A small humanoid stands on metal foot plates; this shell covers the ankle's drive on top of one. Positions in mm from the floor under the ankle.

- Foot plate: top 9 high, 76 wide, from 106 ahead to 50 behind. Tapping screws of 2.9 come up through it at 29 out, 58 ahead and 28 out, 21 behind. Its heel has a notch 32 wide and 3.5 deep with an M2 thread, 6 high.
- Drive and mount: 49 across, but 54 at the mount's foot, up to 20 high; axis 31 high, from 14.5 to 51.5 ahead.
- Ankle yoke: 55 wide, 65 over its screw heads, from 14 ahead to 34 behind. It rolls 25° each way about the drive's axis. Its side plates go on after this shell.
- The shin tips 45° each way about an axis 60 high, with a cable in front of it that enters the shoe.
- A separate toe cap closes the front. Its seam runs from a point 50 ahead, 9 high, through a trapezoid 91 ahead: 61 wide at the floor, 39 at 38 high.
- Kicks only; 200 a year.

The foot plate carries the robot, so this is a skin. Sintered PA12 with a 2.2 mm wall takes kicks, and at 200 a year a mould for such a hollow, undercut shape wouldn't pay. The skin starts on the plate's outline and rises over the drive to about 61 mm.

Most of the work is in the openings. Above 31 mm both flanks are cut away from 12 ahead to 35 behind, where the yoke swings. On top, a throat 60 wide reaches to 35 ahead, so that shin and cable have room when the toes come up. One 46 wide would do only while the foot stays level: with the toes right up, the shin would meet its side edge from about 10° of roll, and run 2 mm into it at 25°. At 60 wide it clears the shin by 1 mm. The hood ahead of the throat has sloping shoulders for the same reason: 1.6 mm fuller, they would stand 0.6 mm in the shin's way at 25°. As they are, they clear it by at least 0.7 mm at any roll. The front is cut along the toe cap's seam with a 0.3 mm gap; as the seam narrows inward, both edges keep their full wall.

Four bosses, tied to the flanks, take the screws from below. A tab drops into the plate's heel notch and takes the M2 screw. Shallow recesses and creases, 0.8 mm deep, and a raised heel panel shape the surface.

The model, in build123d:

```python
"""Shoe."""

import math
from functools import cache
from itertools import accumulate
from build123d import *

LEAD = 0.3
SEAM = 0.3
CLEAR = {2: 2.4, 2.2: 2.6, 2.5: 2.9, 2.9: 3.4, 3: 3.4, 4: 4.5, 5: 5.5}  # ISO 273 medium
PILOT_HOLE = {2.2: 1.7, 2.9: 2.3}  # thread-forming screws in PA12
SINK = 2.24  # ISO 10642 head, times the thread
DRILL_POINT = 140
SOLE = 3
FOOT_PLATE = 6
SHOE_MID, SHOE_WALL = -18, 2.2
SHOE = [(9, 38, -106, 50, 2.9), (20, 38, -104.5, 50, 2.9), (30, 36.5, -99, 49, 2.9), (38, 33.5, -89, 47, 2.9), (46, 29.5, -77, 44.5, 3),
        (53, 23, -65, 40, 3), (58, 13.5, -53, 30, 3), (60.5, 7.5, -43, 14, 3), (61.2, 4, -32, -2, 2.6)]  # height, half width, toe, heel, fullness; narrow on top, so that the rolled shin clears the hood's shoulders
SHOE_NOTCH = (-13, 35, 31)
SHOE_THROAT = (60, -35)  # width, for the shin with the toes right up and 25° of roll; front edge, between which and the shin the cable then passes
TOE_CAP, TOE_SEAM_Y, TOE_APEX_Y = (61, 39, 38, 8), -91, -50  # its outline at the seam: width at the floor and on top, height, corner; its edges run toward the apex
HEEL_PANEL, HEEL_RISE, HEEL_SLOTS, HEEL_MARKS = (31, 22), 1.2, (18, 1.6, (30, 33.5)), (1.4, 6, 6, 43)  # slots: width, height, where; marks: width, height, x, z
INSTEP_RECESS, FLANK_RECESS = (20, 7, -75), (18, 9, 26, 20)  # width, length, y; length, height, y, z
CREASE, SHOE_CREASES = 0.9, (  # beside the instep and over the heel: three points on the skin, and the way that it faces there
    (((21.5, -86, 35), (24, -60, 47.5), (25.5, -27, 51)), (7, -3, 7)),
    (((19.5, 37, 47), (24.5, 38.5, 35), (29, 36.5, 24)), (8, 6, 3)))
SHOE_SCREWS = ((29, -58), (-29, -58), (28, 21), (-28, 21))


def polar(r, angle):
    return r * math.cos(math.radians(angle)), r * math.sin(math.radians(angle))


def facing(origin, out, up=None):
    """A place whose z points along out, and whose y along up."""
    up = Vector(up or ((0, 0, 1) if abs(out[2]) < 0.9 else (0, 1, 0)))
    return Plane(origin, x_dir=up.cross(Vector(out)), z_dir=out).location


def turned(profile):
    """A solid of revolution about z from (radius, z) corners."""
    with BuildPart() as part:
        with BuildSketch(Plane.XZ):
            Polygon(*profile, align=None)
        revolve(axis=Axis.Z)
    return part.part


def block(x0, x1, y0, y1, z0, z1):
    return Solid.make_box(abs(x1 - x0), abs(y1 - y0), abs(z1 - z0), Plane((min(x0, x1), min(y0, y1), min(z0, z1))))


def prism(face, plane, start, end):
    """A flat outline laid on a plane and drawn out between two distances along its normal."""
    return Solid.extrude((plane.offset(start) * face).face(), plane.z_dir * (end - start))


def hull(*circles):
    """The outline of a band stretched round circles (x, y, radius), given anticlockwise."""
    ways = [math.degrees(math.atan2(b[1] - a[1], b[0] - a[0]) - math.acos((a[2] - b[2]) / math.dist(a[:2], b[:2]))) for a, b in zip(circles, circles[1:] + circles[:1])]
    at = lambda c, angle: Vector(c[0], c[1]) + polar(c[2], angle)
    edges = []
    for k, c in enumerate(circles):
        middle = ways[k - 1] + (ways[k] - ways[k - 1]) % 360 / 2
        edges += [Edge.make_three_point_arc(at(c, ways[k - 1]), at(c, middle), at(c, ways[k])), Edge.make_line(at(c, ways[k]), at(circles[(k + 1) % len(circles)], ways[k]))]
    return Face(Wire(edges))


def outline(points, radius):
    """A polygon with round corners; a third number gives a corner its own radius."""
    with BuildSketch() as sketch:
        Polygon(*[p[:2] for p in points], align=None)
        for p in points:
            if r := p[2] if len(p) > 2 else radius:
                fillet(sketch.vertices().sort_by_distance((*p[:2], 0))[0], r)
    return sketch.sketch.face()


def rounded(width, height, radius, x=0, y=0):
    return outline([(x + a * width / 2, y + b * height / 2) for a, b in ((-1, -1), (1, -1), (1, 1), (-1, 1))], radius)


def slot(width, height, x=0, y=0):
    r, a, b = min(width, height) / 2, max(width - height, 0) / 2, max(height - width, 0) / 2
    return hull((x - a, y - b, r), (x + a, y + b, r))


def seam_line(points, width):
    """A narrow band along the arc through three points."""
    with BuildSketch() as sketch:
        SlotArc(Edge.make_three_point_arc(*points), width)
    return sketch.face()


def plain(d, depth, sink=0, blind=False):
    """A drilled hole from z = 0 down, with a countersink or lead-in of that diameter."""
    r, mouth = d / 2, max(sink, d) / 2
    point = r / math.tan(math.radians(DRILL_POINT / 2)) * blind
    return turned([(0, 0), (mouth, 0), *([(r, r - mouth)] if mouth > r else []), (r, -depth), (0, -depth - point)])


def clearance(d, depth, sunk=False):
    return plain(CLEAR[d], depth, round(SINK * d + 0.1, 1) * sunk)


def cut(tool, *places):
    add([place * tool for place in places or [Pos()]], mode=Mode.SUBTRACT)


def join(tool, *places):
    add([place * tool for place in places or [Pos()]])


def section(z, half, lo, hi, full, mid):
    """A superellipse at height z: half wide at y = mid, reaching from y = lo to hi."""
    edges = []
    for reach, way in ((hi - mid, 1), (lo - mid, -1)):
        turns = [k * math.pi / 400 for k in range(401)]
        fine = [Vector(way * half * math.copysign(abs(math.cos(t)) ** (2 / full), math.cos(t)), mid + reach * (math.sin(t) ** (2 / full) if 0 < k < 400 else 0), z) for k, t in enumerate(turns)]
        run = [0, *accumulate((b - a).length for a, b in zip(fine, fine[1:]))]
        points = [fine[0]]
        for k in range(1, 12):
            s = run[-1] * k / 12
            i = next(i for i, r in enumerate(run) if r > s) - 1
            points.append(fine[i] + (fine[i + 1] - fine[i]) * ((s - run[i]) / (run[i + 1] - run[i])))
        ways = [Vector(0, sign * way * run[-1] / 12, 0) for sign in (1, -1)]
        edges.append(Edge.make_spline([*points, fine[-1]], ways, parameters=list(range(13)), scale=False))
    return Wire(edges)


def even(rows, count):
    """Rows at even steps on curves through the given ones that never overshoot them."""
    steps = [math.hypot(b[0] - a[0], max(abs(v - u) for u, v in zip(a[1:4], b[1:4]))) for a, b in zip(rows, rows[1:])]
    rates = [[(v - u) / h for u, v in zip(a, b)] for a, b, h in zip(rows, rows[1:], steps)]
    slopes = [rates[0], *([2 * p * q / (p + q) if p * q > 0 else 0 for p, q in zip(a, b)] for a, b in zip(rates, rates[1:])), rates[-1]]
    out = []
    for i in range(count):
        s, k = i * sum(steps) / (count - 1), 0
        while k < len(steps) - 1 and s > steps[k]:
            s, k = s - steps[k], k + 1
        t, h = s / steps[k], steps[k]
        out.append([(1 + 2 * t) * (1 - t) ** 2 * a + t * (1 - t) ** 2 * h * p + t * t * (3 - 2 * t) * b + t * t * (t - 1) * h * q for a, b, p, q in zip(rows[k], rows[k + 1], slopes[k], slopes[k + 1])])
    return out


def skin(rows, inset=0, mid=0, count=20, at=Plane.XY):
    """A smooth solid through rows (z, half width, y from, y to, fullness), or the same drawn in by a wall."""
    rows, inner = even(rows, count), []
    for k, row in enumerate(rows):
        a, b = rows[max(k - 1, 0)], rows[min(k + 1, count - 1)]
        slopes = [way * (b[i] - a[i]) / (b[0] - a[0]) for i, way in ((1, 1), (2, -1), (3, 1))]
        mean = sum(slopes) / 3
        shift = inset * mean / math.hypot(1, mean)
        shrink = [inset * math.hypot(1, s) - s * shift for s in slopes]
        inner.append((row[0] + shift, row[1] - shrink[0], row[2] + shrink[1], row[3] - shrink[2], row[4]))
    return Solid.make_loft([at * section(*row, mid) for row in inner])


FRONT = Plane.XZ  # outlines seen from the front; their normal points forward
ALONG_Y = Plane(origin=(0, 0, 0), x_dir=(-1, 0, 0), z_dir=(0, 1, 0))
SIDE = Plane.YZ
FOOT_TOP = SOLE + FOOT_PLATE
HEEL_TAB, HEEL_TAB_DEPTH = 32, 3.5


@cache
def shoe_skin(inset=0):
    return skin([(SHOE[0][0] - 2 * bool(inset), *SHOE[0][1:]), *SHOE[1:]], inset, SHOE_MID, 18)


def toe_window(grow=0):
    """It narrows inward, so that cap and shoe both meet the seam with their full wall."""
    bottom, top, z, corner = TOE_CAP
    right = [(bottom / 2 + grow, 0, 0), (top / 2 + grow, z + grow, corner + grow)]
    rim = FRONT.offset(-TOE_SEAM_Y) * outline([*right, *[(-x, *more) for x, *more in right[::-1]]], 0).outer_wire()
    return Solid.make_loft([rim.scale(size, about=(0, TOE_APEX_Y, FOOT_TOP)) for size in (0.6, 1.6)], ruled=True)


def crease(points, out, side):
    """A narrow groove that stands square to the skin."""
    *points, out = [Vector(side * x, y, z) for x, y, z in (*points, out)]
    plane = Plane(points[1], z_dir=out)
    return prism(seam_line([tuple(plane.to_local_coords(p))[:2] for p in points], CREASE), plane, -10, 5)


def screw_boss(spots, reach):
    """Bosses on the foot plate, tied to the nearest wall."""
    for x, y in spots:
        join(prism(hull((x, y, 3.5), (x + reach[0] * math.copysign(1, x), y + reach[1], 3.5)), Plane.XY, FOOT_TOP, FOOT_TOP + 10) & shoe_skin(SHOE_WALL / 2))
        cut(plain(PILOT_HOLE[2.9], 8.5), facing((x, y, FOOT_TOP), (0, 0, -1)))


front, back, z = SHOE_NOTCH
heel, (slot_width, slot_height, slots), (mark_width, mark_height, mark_x, mark_z) = SHOE[0][3], HEEL_SLOTS, HEEL_MARKS
panel = lambda grow: prism(rounded(HEEL_PANEL[0] + grow, 60 + grow, 7, 0, HEEL_PANEL[1] + 30), ALONG_Y, back - 1, heel + 3)
recesses = [prism(slot(*INSTEP_RECESS[:2], 0, INSTEP_RECESS[2]), Plane.XY, 30, 60), prism(slot(*FLANK_RECESS), SIDE, -50, 50)]
creases = [crease(points, out, side) for points, out in SHOE_CREASES for side in (-1, 1)]
with BuildPart() as shoe:
    add(shoe_skin())
    for tool in (panel(0.8) - panel(-0.8), *recesses, *creases):
        cut(tool - shoe_skin(0.8))
    add(panel(-0.8) & Pos(0, HEEL_RISE, 0) * shoe_skin())
    cut(shoe_skin(SHOE_WALL))
    for opening in [slot(slot_width, slot_height, 0, height) for height in slots] + [slot(mark_width, mark_height, way * mark_x, mark_z) for way in (-1, 1)]:
        cut(prism(opening, ALONG_Y, back, heel + 3))
    cut(prism(outline([(front - 12, 70, 0), (front + 1, z, 9), (back, z, 6), (back, 70, 0)], 0), SIDE, -50, 50))
    cut(prism(rounded(SHOE_THROAT[0], 60, 8, 0, SHOE_THROAT[1] + 30), Plane.XY, z, 70))
    cut(toe_window(SEAM))
    screw_boss(SHOE_SCREWS, (9, 0))
    join(block(LEAD - HEEL_TAB / 2, HEEL_TAB / 2 - LEAD, heel - HEEL_TAB_DEPTH, heel - 1.2, SOLE + LEAD, FOOT_TOP + 2))
    cut(clearance(2, HEEL_TAB_DEPTH), facing((0, heel, SOLE + FOOT_PLATE / 2), (0, 1, 0)))

result = shoe.part
```
